This gear takes the motor's power to a rear rotor of a small quadcopter. Measured up from its lower face: a nylon pinion with 9 teeth of module 0.3, 20° pressure angle and a profile shift of +0.4 spans -0.2 to 2.1 mm, on an axis 9.75 mm away. A steel shaft from below, 1.7 mm thick and 1.78 mm over a knurl, ends at 5.4 mm. Its step down from 1.96 mm runs from -0.1 to 0.26 mm, and the 5 mm flange of its upper bush ends at -0.1 mm. Ribs in the housing leave a circle of about 17.7 mm, and its roof lies from 5.35 to 6.4 mm with a 5.8 mm hole. Above it, the rotor hub seats at 12.2 mm. The hub's socket is 2.6 mm deep, 4.3 mm across and 3.5 mm between two flats, and its 1.4 mm screw reaches 4.7 mm down. Peak torque is 11.2 mN m at 6,270 rpm, with 0.75 N of lift. Two per aircraft, 200,000 a year.

The centres and the pinion settle the tooth count: 2 × 9.75/0.3 - 9 = 56. A shift of -0.4 balances the pinion's, so the centres stay at 9.75 mm. Over its tips the gear is 17.2 mm, about 0.3 mm clear of the housing's ribs.

Acetal runs well against the nylon pinion, and moulding makes teeth and neck in one piece. The tooth force is small, 11.2/8.4 = 1.3 N, so a face 1.8 mm wide is enough. Between rim and neck the web is thinned to 1 mm.

A neck, 5.1 mm at its foot and drafted to 5 mm at the roof, rises through the hole with 0.4 mm all round. Its top 2.7 mm is 4.2 mm across with flats 3.4 mm apart, so the flats carry the torque and the screw only holds the hub down.

The shaft's bore is 1.69 mm and 5.7 mm deep. The screw's pilot is 5.6 mm deep from above, and 0.9 mm of solid acetal stays between them.

CAD program (build123d, mm):

```python
"""Rear gear."""

import math
from typing import NamedTuple
from build123d import *

WALL = 1.0
FINE_DRAFT = 0.6  # ribs, bosses and bores


class Screw(NamedTuple):
    d: float
    head: float
    head_h: float
    pilot: float
    clear: float
    recess: float
    boss: float


SMALL = Screw(1.4, 2.7, 1.16, 1.1, 1.6, 3.1, 3.2)


class Arm(NamedTuple):
    """A left arm. Its own x runs from the hinge along the beam, its z from the beam's underside."""
    pivot: tuple
    base: float  # height of its underside
    heading: float
    offset: float  # of the beam, sideways from the hinge
    rotor: tuple
    lobe: float  # heading of the motor lobe
    fold: float
    barrel: tuple  # lower and upper end of the hinge barrel
    hood: tuple  # own headings at which the wires meet the barrel and leave it
    hub: float  # height of the hub plate above the underside

    @property
    def pod(self):
        """The pod's place on the arm."""
        shaft = (Vector(self.rotor) - Vector(self.pivot)).rotate(Axis.Z, -self.heading)
        return Location(shaft, self.lobe - self.heading)

    @property
    def ceiling(self):
        return self.barrel[1] - BARREL_LID

    @property
    def track(self):
        """Top of the fixed track that the detent's teeth run on."""
        return self.barrel[1] - TRACK_DOWN

    @property
    def ring(self):
        """Underside of the detent ring."""
        return self.track + RING_LIFT


REAR = Arm(pivot=(31, -12), base=37.5, heading=52, offset=-4, rotor=(111, 80), lobe=49, fold=42.3, barrel=(0.9, 9.9), hood=(45, 62), hub=25)
BARREL_LID = 1.7
TRACK_DOWN = 8.4
TOOTH_FLANK = 35
TOOTH_R = (3.2, 4.4)
NOTCH_PAST = 6
RING_LIFT = round(math.radians(NOTCH_PAST) * TOOTH_R[1] * math.tan(math.radians(TOOTH_FLANK)), 2)
MODULE = 0.3
GEAR_TEETH = 56
PRESSURE_ANGLE = 20
SHIFT = 0.4
BACKLASH = (0.03, 0.07)
GEAR_Z = 12.8
GEAR_W = 1.8
BUSH = (2, 4, 3, 5, 0.5)  # bore, outside, length, flange, flange thickness
TUBE_TOP = 12.2
SHAFT_D, SHAFT_HEAD, SHAFT_TOP, END_FLOAT = 1.96, (3.4, 0.9), 18.2, 0.1
SHAFT_TIP_D, SHAFT_STEP, KNURL_L = 1.7, 0.36, 4.4  # over its knurl the tip is 1.78, and passes the bushes freely
KNURL_PRESS = 0.01
KNURL_H = 0.04
NECK_D, NECK_PILOT, KEY_D, KEY_FLATS, KEY_H = 5, 5.6, 4.2, 3.4, 2.6


def lean(height, draft):
    return abs(height) * math.tan(math.radians(draft))


def polar(r, angle):
    return r * math.cos(math.radians(angle)), r * math.sin(math.radians(angle))


def rect(x0, x1, y0, y1):
    return [(x0, y0), (x1, y0), (x1, y1), (x0, y1)]


def outline(points, z, inset=0.0):
    """A closed polygon at height z, with every side moved inward by inset."""
    corners = [Vector(x, y, z) for x, y in points]
    turn = math.copysign(1, sum(a.cross(b).Z for a, b in zip(corners, corners[1:] + corners[:1])))
    normals = [Vector(0, 0, turn).cross(b - a).normalized() for a, b in zip(corners, corners[1:] + corners[:1])]
    return Wire.make_polygon([p + (m + n) * (inset / (1 + m.dot(n))) for p, m, n in zip(corners, normals[-1:] + normals, normals)])


def block(points, root, tip, draft=FINE_DRAFT, inset=0.0):
    """A prism that has its size at height root, and narrows toward height tip."""
    return Solid.make_loft([outline(points, root, inset), outline(points, tip, inset + lean(tip - root, draft))], ruled=True)


def turned(profile, at=(0, 0)):
    """A solid of revolution about the upright through at, from (radius, height) points."""
    return Solid.revolve(Face(Wire.make_polygon([(r, 0, z) for r, z in profile])), 360, Axis.Z).translate((*at, 0))


def peg(at, d, root, tip, draft=FINE_DRAFT):
    """A round boss or core pin that has its size at height root, and narrows toward height tip."""
    return turned([(0, root), (d / 2, root), (d / 2 - lean(tip - root, draft), tip), (0, tip)], at)


def bore(at, d, mouth, floor, lead=0.25):
    """A straight hole with a lead-in at its mouth."""
    way = math.copysign(1, floor - mouth)
    return turned([(0, mouth), (d / 2 + lead, mouth), (d / 2, mouth + way * lead), (d / 2, floor), (0, floor)], at)


def pilot(at, screw, mouth, depth, lead=0.25):
    """The cored hole of a thread-forming screw, which has its size half way down. A negative depth goes downward."""
    r, taper, way = screw.pilot / 2, lean(depth / 2, FINE_DRAFT), math.copysign(1, depth)
    return turned([(0, mouth), (r + taper + lead, mouth), (r + taper, mouth + way * lead), (r - taper, mouth + depth), (0, mouth + depth)], at)


def flatted(at, d, flats, root, tip, draft=FINE_DRAFT):
    """A peg with two flats, which face +y and -y."""
    return (peg((0, 0), d, root, tip, draft) & block(rect(-d, d, -flats / 2, flats / 2), root, tip, draft)).translate((*at, 0))


def knurl(d, ridges, z):
    """The section of a straight knurl's ridges, at height z on a shaft of diameter d."""
    with BuildSketch(Plane.XY.offset(z)) as section:
        with PolarLocations(d / 2, ridges):
            RegularPolygon(KNURL_H, 4)
    return section.sketch


def gear_outline(teeth, shift, thinned):
    """Involute spur teeth, the first on +x."""
    pitch, angle = MODULE * teeth / 2, math.radians(PRESSURE_ANGLE)
    base, root, tip = pitch * math.cos(angle), pitch - MODULE * (1.25 - shift), pitch + MODULE * (min(1 + shift, 1.3))
    involute = lambda a: math.tan(a) - a
    thickness = MODULE * (math.pi / 2 + 2 * shift * math.tan(angle)) - thinned
    half = lambda r: math.degrees(thickness / (2 * pitch) + involute(angle) - involute(math.acos(min(base / r, 1))))
    start, step, edges = max(base, root), 360 / teeth, []
    radii = (start, (start + tip) / 2, tip)
    for k in range(teeth):
        up, down = ([polar(r, k * step + way * half(r)) for r in radii] for way in (-1, 1))
        gap = [down[0], *([polar(root, k * step + half(root)), polar(root, (k + 1) * step - half(root))] if root < base else []), polar(start, (k + 1) * step - half(start))]
        edges += [Edge.make_three_point_arc(*up), Edge.make_line(up[2], down[2]), Edge.make_three_point_arc(*down[::-1]), *(Edge.make_line(a, b) for a, b in zip(gap, gap[1:]))]
    return Face(Wire(edges))


def gear_bore(arm):
    """The shaft's seat, deep enough for the end float to be set with a feeler. The long neck of a front gear is cored above it."""
    seat, end = SHAFT_TOP - GEAR_Z + 0.3, arm.hub - GEAR_Z - NECK_PILOT - WALL
    return [bore((0, 0), SHAFT_TIP_D - KNURL_PRESS, 0, seat), *([peg((0, 0), SHAFT_TIP_D - 0.2, seat, end)] if end > seat + 1 else [])]


SHAFT_Z = -BUSH[4] - END_FLOAT
SHAFT_L, JOURNAL_L = SHAFT_TOP - SHAFT_Z, TUBE_TOP + BUSH[4] - SHAFT_Z
KNURL_FROM = SHAFT_L - 0.5 - KNURL_L


def shaft_profile(journal):
    """Head, journal, the step down and the tip, as (radius, height) points."""
    head, high, tip = SHAFT_HEAD[0] / 2, SHAFT_HEAD[1], SHAFT_TIP_D / 2
    return [(0, -high), (head - 0.25, -high), (head, 0.25 - high), (head, 0), (journal / 2, 0), (journal / 2, JOURNAL_L), (tip, JOURNAL_L + SHAFT_STEP),
            (tip, SHAFT_L - 0.3), (tip - 0.2, SHAFT_L), (0, SHAFT_L)]


def make_rotor_shaft():
    """Its head takes the rotor's thrust against the lower bush, and its knurled tip grips the gear, which turns it."""
    with BuildPart() as shaft:
        with BuildSketch(Plane.XZ):
            Polygon(*shaft_profile(SHAFT_D), align=None)
        revolve(axis=Axis.Z)
        extrude(knurl(SHAFT_TIP_D, 12, KNURL_FROM), amount=KNURL_L)
    return shaft.part


shaft = make_rotor_shaft()
arm = REAR

top = arm.hub - GEAR_Z
with BuildPart() as gear:
    extrude(gear_outline(GEAR_TEETH, -SHIFT, BACKLASH[1]), amount=GEAR_W, dir=(0, 0, 1))
    add(turned([(NECK_D / 2, GEAR_W), (6.7, GEAR_W), (6.4, WALL), (NECK_D / 2, WALL)]), mode=Mode.SUBTRACT)
    add(peg((0, 0), NECK_D + 0.1, 0, top - KEY_H - 0.1))
    add(flatted((0, 0), KEY_D, KEY_FLATS, top - KEY_H - 0.1, top))
    add([*gear_bore(arm), pilot((0, 0), SMALL, top, -NECK_PILOT)], mode=Mode.SUBTRACT)

result = gear.part
```
